- Carries motor, rotor bearings and electronics of a robot joint, 80 mm across at most. Heights z from its rear face.
- Stator: bore 34, length 10, rear end z 12, end turns 2, key 2.4 at 22.5°; 1.4 N·m. Rotor ring 66.6 across, from z 11.5.
- Two bearings 16 × 5 from z 12.1 and 18.6; 1 mm snap ring between, from z 17.6, and a 0.5 mm wave washer behind it.
- Gearbox at z 27.5: spigot 68.96 × 1.1; eight M2.5 screws on 73 mm, first at 22.5°; 3 mm dowel at radius 37.25, 11.25°. Disc 68.8 × 0.3 at z 26.
- Cap: lip 58.96 × 1.5; four M2 screws, radius 31.5, at 45°.
- Board: 58 across, front z 6.5, M2 screws at (±16.5, ±20). Parts 1.2 high, centre ones 1.85; MOSFETs, 1 high, at y −13.6 and −18.8 need cooling. An encoder in the middle reads a magnet on the rotor shaft, from z 8.6.
- Sockets: 15.65 × 7.3 at ±y, top z 7.1; 7.1 × 1.75 at +x, top z 2.4. Their own board, z 2.4 to 4, has a tongue 10 wide that reaches x 34.
- Plugs 10.7 × 5 pass at radius 24, 27°.
- Dry air; 1,000 yearly.

Motor and electronics need one body with a wall between them. I turn it from a 6061-T6 slug and mill it from both ends; the aluminium also carries the heat forward.

A central sleeve, 33.96 mm outside and 16.02 inside, holds the stator round it and the bearings in it. A 38 mm shoulder sets the stator's height, and the 0.02 mm gap round the sleeve takes the bond. Eight 5.5 mm holes, 12 deep, take about 6 g out of the sleeve.

The pocket is 67.6 mm across. That leaves 0.5 mm round the rotor ring and a 1.7 mm wall in the 71 mm neck. The front collar widens to 80 mm for the gearbox screws.

The bulkhead is 1.5 mm thick, with four bosses for the board. A deeper well under the sleeve clears the tall parts but leaves a flat over the MOSFETs, 0.6 mm away, for a thermal pad. A 13 × 6.6 mm slot passes the plugs.

CAD program (FreeCAD, mm):

```python
"""Motor housing, rear face at z 0. The Z_ heights count from the cap's rear face, 8.5 further back."""

import math
import FreeCAD as App
import Part
from FreeCAD import Vector

BODY_D = 80
NECK_D, NECK_L, COLLAR_L = 71, 20, 7.5
CAP_H = 8.5
BOLT_R, BOLT_COUNT = 36.5, 8
MOUNT_TURN = 180 / BOLT_COUNT  # of the first gearbox screw, from +x
WINDOW_W, WINDOW_H = 16, 7.5  # for a Micro-Fit 3.0 header, 2 x 4
LATCH_CORNER = 1.6
SLOT_W, SLOT_H = 8, 2.6  # for a JST SUR header, 6 ways
EDGE = 0.3
SEAM = 0.2
SEAT_PLAY = 0.02  # bore over the rotor bearings' outer rings, of which one slides and one is bonded
SPIGOT_PLAY = 0.04  # shaft under hole, also the gap for a bond
THREADS = {2: (0.4, 2.4), 2.5: (0.45, 2.9), 3: (0.5, 3.4), 4: (0.7, 4.5)}  # ISO coarse: pitch, clearance hole
DOWEL_D, DOWEL_L = 3, 6  # ISO 2338
DOWEL_DEPTH, DOWEL_TURN, REAR_DOWEL_R = DOWEL_L / 2 + 0.2, MOUNT_TURN / 2, 37.25
DOWEL_TIGHT = DOWEL_D - 0.01
ROTOR_BEARING = (8, 16, 5, 10.6)  # 688 ZZ, clearance MC4
ROTOR_SEAT_D = ROTOR_BEARING[1] + SEAT_PLAY
WAVE_FITTED = 0.5
END_GAP = 0.3
STATOR_BORE = 34
END_TURN = 2
KEY_D, KEY_TURN = 2.5, 22.5  # groove for the stator's half-round key
MOTOR_GAP = 0.4  # under and over the end turns
BOARD_D = 58
SOCKET_BOARD_T = 1.6
DRIVE_BOARD_T = 1
SPACER_L = 1.5
BOARD_SCREW_X = 16.5
BOARD_SCREW_Y = 20
BUS_BACK_Y = 24.6  # brings the socket's mouth out to the cap's rim, so that any plug seats and latches
TONGUE_W, TONGUE_X, TONGUE_ROOM = 10, 34, 5  # of the socket board, over the service socket
LEAD_R, LEAD_TURN = 24, 27  # where the stator's leads and plugs pass the bulkhead
LEAD_SLOT_L, LEAD_SLOT_W, LEAD_SLOT_CORNER = 13, 6.6, 2.6  # in the bulkhead; the ready-made plugs pass it
ENCODER_H = 1.1
ENCODER_GAP = 1
BAY_D, BAY_ROOM, BULKHEAD_T, BOSS_D = 59, 1.6, 1.5, 6  # electronics bay; no part under the bulkhead is over 1.2 high
WELL_D, WELL_Y, WELL_ROOM = 35, -10.7, 2.5  # under the sleeve, up to the MOSFETs: room for the parts that are up to 1.85 high
BOSS_BLEND = 2.6
POCKET_D, PILOT_D, PILOT_L = 67.6, 69, 1.1  # motor pocket, spigot of the gear housing
PARTITION_T = 0.3
SEALANT = 0.1
STATOR_SEAT_D = 38
RELIEF_D, RELIEF_R, RELIEF_COUNT, RELIEF_DEPTH = 5.5, 12.5, 8, 12  # holes in the stator sleeve
SNAP_GROOVE_D = 16.6
SNAP_GROOVE_W = 1.1
SNAP_T = 1
CAP_SCREW_R = 31.5
CAP_THREAD = 5.7
HOUSING_THREAD = 5.2
HOLDER_H = 3.5
Z_HOUSING = CAP_H
Z_GEAR_HOUSING = Z_HOUSING + NECK_L + COLLAR_L
Z_BUS = Z_HOUSING + 3.2  # middle of the bus sockets, which straddle the socket board; their tops are 0.4 clear of the windows' roofs
Z_SOCKET_BOARD = Z_BUS - SOCKET_BOARD_T / 2
Z_DRIVE_BOARD = Z_SOCKET_BOARD + SOCKET_BOARD_T + SPACER_L
Z_LEDGE = Z_DRIVE_BOARD + DRIVE_BOARD_T
Z_BULKHEAD = Z_LEDGE + BAY_ROOM
Z_POCKET = Z_BULKHEAD + BULKHEAD_T
Z_STATOR = Z_POCKET + MOTOR_GAP + END_TURN
Z_HOLDER = Z_LEDGE + ENCODER_H + ENCODER_GAP
Z_REAR_BEARING = Z_HOLDER + HOLDER_H
Z_WAVE = Z_REAR_BEARING + ROTOR_BEARING[2]
Z_SNAP = Z_WAVE + WAVE_FITTED
Z_FRONT_BEARING = Z_SNAP + SNAP_T
Z_SLEEVE = Z_FRONT_BEARING + ROTOR_BEARING[2]
Z_PARTITION = Z_GEAR_HOUSING - PILOT_L - SEALANT - PARTITION_T
HOUSING_L = NECK_L + COLLAR_L

ORIGIN, Z_AXIS = Vector(0, 0, 0), Vector(0, 0, 1)


def around(radius, count, start=0):
    return [(radius * math.cos(a), radius * math.sin(a)) for a in (math.radians(start + 360 * k / count) for k in range(count))]


MOUNT_HOLES = around(BOLT_R, BOLT_COUNT, MOUNT_TURN)
REAR_DOWEL = around(REAR_DOWEL_R, 1, DOWEL_TURN)
CAP_SCREWS = around(CAP_SCREW_R, 4, 45)
RELIEF_HOLES = around(RELIEF_R, RELIEF_COUNT)
KEY_AT = around(STATOR_BORE / 2, 1, KEY_TURN)
BOARD_SCREWS = [(i * BOARD_SCREW_X, j * BOARD_SCREW_Y) for i, j in ((1, 1), (-1, 1), (-1, -1), (1, -1))]


def chamfered(corners):
    points = []
    for k, (r, z, *size) in enumerate(corners):
        for other in (corners[k - 1], corners[(k + 1) % len(corners)]) if size else ():
            share = size[0] / math.dist((r, z), other[:2])
            points.append((r + (other[0] - r) * share, z + (other[1] - z) * share))
        points += [] if size else [(r, z)]
    return points


def half_section(corners):
    points = [Vector(r, 0, z) for r, z in chamfered(corners)]
    return Part.Face(Part.makePolygon(points + points[:1]))


# the pocket round the stator sleeve is cut later
MOTOR_HOUSING_SECTION = [
    (ROTOR_SEAT_D / 2, Z_BULKHEAD - Z_HOUSING), (BAY_D / 2, Z_BULKHEAD - Z_HOUSING), (BAY_D / 2, 0, EDGE),
    (NECK_D / 2, 0, SEAM), (NECK_D / 2, NECK_L), (BODY_D / 2, NECK_L, EDGE), (BODY_D / 2, HOUSING_L, SEAM),
    (PILOT_D / 2, HOUSING_L, EDGE), (PILOT_D / 2, Z_PARTITION - Z_HOUSING), (STATOR_SEAT_D / 2, Z_PARTITION - Z_HOUSING),
    (STATOR_SEAT_D / 2, Z_SLEEVE - Z_HOUSING), (ROTOR_SEAT_D / 2, Z_SLEEVE - Z_HOUSING, EDGE)]


def on_face(z, spots, below=False):
    """Places for holes that go down from a face at z, or up from it."""
    return [App.Placement(Vector(x, y, z), App.Rotation(Vector(1, 0, 0), 180 if below else 0)) for x, y in spots]


def drill_depth(size, thread_depth):
    return thread_depth + 1.5 * THREADS[size][0] + 0.05


def tapped(places, size, depth):
    """Blind tapped holes with a chamfered mouth, for subtracting."""
    core, bottom = (size - THREADS[size][0]) / 2, drill_depth(size, depth)
    return sunk(places, [(size / 2 + SEAM, 0), (size / 2, -SEAM), (size / 2, -depth), (core, -depth), (core, -bottom), (0, -bottom - 0.36 * core)])


def reamed(places, d, depth):
    """Blind reamed holes with a lead-in, for subtracting."""
    pilot, bottom = reamer_pilot(d) / 2, depth + 0.6
    return sunk(places, [(d / 2 + EDGE, 0), (d / 2, -EDGE), (d / 2, -depth), (pilot, -depth), (pilot, -bottom), (0, -bottom - 0.36 * pilot)])


def reamer_pilot(d):
    return round(d - 0.2, 1)


def sunk(places, wall):
    hole = half_section([(0, 0), *wall]).revolve(ORIGIN, Z_AXIS, 360)
    return [hole.transformed(place.toMatrix()) for place in places]


def drilled(spots, d, top, depth):
    """Plain round holes that go down from top, for subtracting."""
    return [Part.makeCylinder(d / 2, depth, Vector(x, y, top - depth)) for x, y in spots]


def rounded_box(x, z, length, width, height, corner):
    """Box round (x, 0), from z up, with rounded upright edges."""
    box = Part.makeBox(length, width, height, Vector(x - length / 2, -width / 2, z))
    return box.makeFillet(corner, [e for e in box.Edges if e.BoundBox.ZLength > height / 2])


def board_boss(x, y):
    """Boss for a screw of the drive board, which runs out into the bay's wall."""
    r = BOSS_D / 2
    end = Part.Arc(Vector(0, r, 0), Vector(-r, 0, 0), Vector(0, -r, 0)).toShape()
    sides = Part.makePolygon([Vector(0, -r, 0), Vector(BOSS_D, -r, 0), Vector(BOSS_D, r, 0), Vector(0, r, 0)])
    boss = Part.Face(Part.Wire([end] + sides.Edges)).extrude(Vector(0, 0, Z_POCKET - Z_LEDGE))
    turn = App.Rotation(Z_AXIS, math.degrees(math.atan2(y, x)))
    return boss.transformed(App.Placement(Vector(x, y, Z_LEDGE - Z_HOUSING), turn).toMatrix())


def well():
    """The deeper middle of the bay, which leaves a flat for the thermal pad."""
    z = Z_LEDGE - Z_HOUSING
    room = Part.makeCylinder(WELL_D / 2, WELL_ROOM, Vector(0, 0, z)).rotated(ORIGIN, Z_AXIS, -90)
    room = room.cut(Part.makeBox(WELL_D, WELL_D, WELL_ROOM, Vector(-WELL_D / 2, WELL_Y - WELL_D, z)))
    corners = [e for e in room.Edges if e.BoundBox.ZLength > WELL_ROOM / 2 and e.CenterOfMass.y < -1]
    return room.makeFillet(BOSS_BLEND, corners)


floor, seat, sleeve = Z_POCKET - Z_HOUSING, Z_STATOR - Z_HOUSING, Z_SLEEVE - Z_HOUSING
sleeve_r, bore_r = (STATOR_BORE - SPIGOT_PLAY) / 2, ROTOR_SEAT_D / 2
housing = half_section(MOTOR_HOUSING_SECTION).revolve(ORIGIN, Z_AXIS, 360)

# four bosses in the electronics bay, blended into its wall
housing = housing.fuse([board_boss(x, y) for x, y in BOARD_SCREWS])
boss_corners = [e for e in housing.Edges
                if abs(e.BoundBox.ZLength - BAY_ROOM) < 0.01
                and abs(math.hypot(e.CenterOfMass.x, e.CenterOfMass.y) - BAY_D / 2) < 0.01]
housing = housing.makeFillet(BOSS_BLEND, boss_corners)

# motor pocket round the stator sleeve; its seam line falls in the key groove
pocket = half_section([(sleeve_r - EDGE, sleeve), (sleeve_r, sleeve - EDGE), (sleeve_r, seat), (STATOR_SEAT_D / 2, seat), (STATOR_SEAT_D / 2, floor),
                       (POCKET_D / 2, floor), (POCKET_D / 2, HOUSING_L), (sleeve_r - EDGE, HOUSING_L)]).revolve(ORIGIN, Z_AXIS, 360)
housing = housing.cut(pocket.rotated(ORIGIN, Z_AXIS, KEY_TURN))
housing = housing.cut(drilled(RELIEF_HOLES, RELIEF_D, sleeve, RELIEF_DEPTH))
housing = housing.cut(drilled(KEY_AT, KEY_D, sleeve, sleeve - seat))
z_groove = Z_SNAP + SNAP_T / 2 - Z_HOUSING - SNAP_GROOVE_W / 2
housing = housing.cut(Part.makeCylinder(SNAP_GROOVE_D / 2, SNAP_GROOVE_W, Vector(0, 0, z_groove)))

# electronics bay and the way of the leads
housing = housing.cut(well())
housing = housing.cut(Part.makeCone(bore_r + EDGE, bore_r - EDGE, 2 * EDGE, Vector(0, 0, Z_LEDGE + WELL_ROOM - Z_HOUSING)))
lead_slot = rounded_box(LEAD_R, floor - BULKHEAD_T, LEAD_SLOT_W, LEAD_SLOT_L, BULKHEAD_T, LEAD_SLOT_CORNER)
housing = housing.cut(lead_slot.rotated(ORIGIN, Z_AXIS, LEAD_TURN))
housing = housing.cut(drilled(BOARD_SCREWS, 2, floor, Z_POCKET - Z_LEDGE))  # M2

# windows of the bus sockets; the second one is opposite the first
window = Part.makeBox(WINDOW_W, NECK_D - 2 * BUS_BACK_Y, WINDOW_H, Vector(-WINDOW_W / 2, BUS_BACK_Y, 0))
housing = housing.cut([window, window.rotated(ORIGIN, Z_AXIS, 180)])

# service slot, and behind it the room for the socket board's tongue
housing = housing.cut(Part.makeBox(NECK_D - BOARD_D, SLOT_W, SLOT_H, Vector(BOARD_D / 2, -SLOT_W / 2, 0)))
housing = housing.cut(rounded_box(TONGUE_X + END_GAP - TONGUE_W / 2, 0, TONGUE_W, TONGUE_W + 1, TONGUE_ROOM, LATCH_CORNER))

housing = housing.cut(tapped(on_face(0, CAP_SCREWS, below=True), 2, CAP_THREAD))
housing = housing.cut(tapped(on_face(HOUSING_L, MOUNT_HOLES), 2.5, HOUSING_THREAD))
housing = housing.cut(reamed(on_face(HOUSING_L, REAR_DOWEL), DOWEL_TIGHT, DOWEL_DEPTH))

result = housing
Part.show(result)
```
